- Links the piston of a hand pump to its handle, and corrects the volume by up to one turn each way. Its length must not change when the handle is twisted. Heights are from the piston's lower face.
- Piston, PTFE: a 7 mm socket, its floor a cone from 1 mm at the centre to 2.3 mm at the wall, with a 7.8 mm groove at 3.0 to 4.2 mm; a shoulder at 6 mm; above it a 10.8 mm bore up to 10.8 mm. An 8 × 1.5 O-ring at 9.7 mm must press the thin skirt outward.
- Handle's seat: M16 × 1 from 140.5 to 148 mm, a 16.3 mm bore above, and a 16 × 1.5 O-ring from 150.5 mm in an 18.4 mm bore. Its boss, 21.4 mm across with a 19 mm mouth, ends at 159 mm; a cap's stop, a ring of 13.8 to 16.2 mm diameter, lies at 164 mm.
- The rod passes a 12.6 mm hole and a 12 mm glass bore.
- Push 30 N; pull 19 N.
- Dry side; steam at 121 °C; 20,000 a year.

If peg, shank and screw were separate, a twist could unscrew one from another and shift the volume. They are one injection moulding in PP with 30 % glass fibre, which is stiffer than plain PP and bears steam.

- **Piston end:** a peg with a 7.6 mm barb snaps into the piston's groove. The push goes through a shoulder, at 30 / 29 mm² = 1 MPa on the PTFE. The O-ring sits on 8.3 mm, which leaves 1.25 mm for its 1.5 mm cord, so it presses the skirt outward.
- **Shank:** a cross of 2.2 mm ribs, 10.3 mm over all. A solid bar would sink and warp. With a modulus of 5 GPa it buckles at about π² × 5,000 × 195 / 128² = 590 N, far above 30 N.
- **Screw:** M16 × 1, so a turn moves the piston 1 mm. The plain shank above runs in the braking O-ring.
- **Head:** 21 mm across, from 160 to 163 mm. It has 1 mm to the boss and 1 mm to the cap, one turn each way. A 2.2 mm slot takes a coin.

CAD program (OpenSCAD, mm):

```openscad
// Piston rod. Origin on the piston's lower face, z up toward the handle. Barbed peg, O-ring seat, ribbed shank and calibration head are one piece, so no twist alters its length.

$fn = 96;
eps = 0.01;

FLOOR_Z = 54;
SEAM_Z = 205.5;
PISTON_L = 10.8;
SKIRT_Z = 6;
LIP_SEAT = 8.3;
// the rod's barbed peg
PEG_D = 7;
PEG_BARB = 0.3;
PEG_LOW = 2.6;
PEG_LEDGE = 4.2;
ROD_D = 10.4;
ROD_WEB = 2.2;
GLAND_W = 2.1;
CAL_D = 16;
CAL_LOW = -11;
CAL_SHANK = 19.5;
CAL_HEAD = 3;
CAL_GLAND = 18.4;
ROD_L = SEAM_Z + CAL_LOW - FLOOR_Z;

r = ROD_D / 2;
peg = PEG_D / 2;
seat = LIP_SEAT / 2;
shank = PISTON_L + ROD_WEB;
head = ROD_L + CAL_SHANK;
top = head + CAL_HEAD;

// calibration head's bore: flared wall, rounded into its floor
bore_z = ROD_L + 2.5;
bore_flare = 0.2;
bore_fillet = 1;
bore_lean = atan(bore_flare / (top - bore_z));
bore_fillet_x = r + bore_fillet * tan(bore_lean) - bore_fillet / cos(bore_lean);

// Revolves an (r, z) profile about the upright axis.
module spin(points) {
    rotate_extrude() polygon(points);
}

module ribs() {
    taper = ROD_D / tan(89);
    intersection() {
        union() {
            for (a = [0, 180]) rotate(a)
                polygon([
                    [-ROD_WEB / 2, 0], [ROD_WEB / 2, 0],
                    [ROD_WEB / 2 - taper, ROD_D], [-ROD_WEB / 2 + taper, ROD_D]
                ]);
            square([ROD_D + 1, ROD_WEB], center = true);
        }
        circle(r - 0.05);
    }
}

difference() {
    union() {
        translate([0, 0, shank - 0.5])
            linear_extrude(height = ROD_L - shank + 1) ribs();

        // peg and O-ring seat
        spin([
            [1.8, PEG_LOW], [peg - 0.2, PEG_LOW],
            [peg + PEG_BARB, PEG_LEDGE - 0.2], [peg + PEG_BARB, PEG_LEDGE],
            [peg, PEG_LEDGE], [peg, SKIRT_Z],
            [seat + 0.5, SKIRT_Z], [seat + 0.5, PISTON_L - GLAND_W],
            [seat, PISTON_L - GLAND_W], [seat, PISTON_L],
            [r, PISTON_L], [r, shank - 0.1],
            [0, shank], [0, PISTON_L], [1.7, PISTON_L]
        ]);

        // calibration head
        spin(concat(
            [
                [0, ROD_L - 0.1], [CAL_D / 2 - 0.6, ROD_L],
                [CAL_D / 2, ROD_L + 0.6], [CAL_D / 2, head],
                [CAL_GLAND / 2 + 1.3, head], [CAL_GLAND / 2 + 1.3, top],
                [r + bore_flare, top]
            ],
            [
                for (i = [0 : 16])
                    let (a = -bore_lean - (90 - bore_lean) * i / 16)
                    [bore_fillet_x + bore_fillet * cos(a), bore_z + bore_fillet + bore_fillet * sin(a)]
            ],
            [[0, bore_z]]
        ));
    }

    // coin slot
    translate([-CAL_D, -2.2 / 2, top - 1.8])
        cube([2 * CAL_D, 2.2, 1.8 + eps]);
}
```
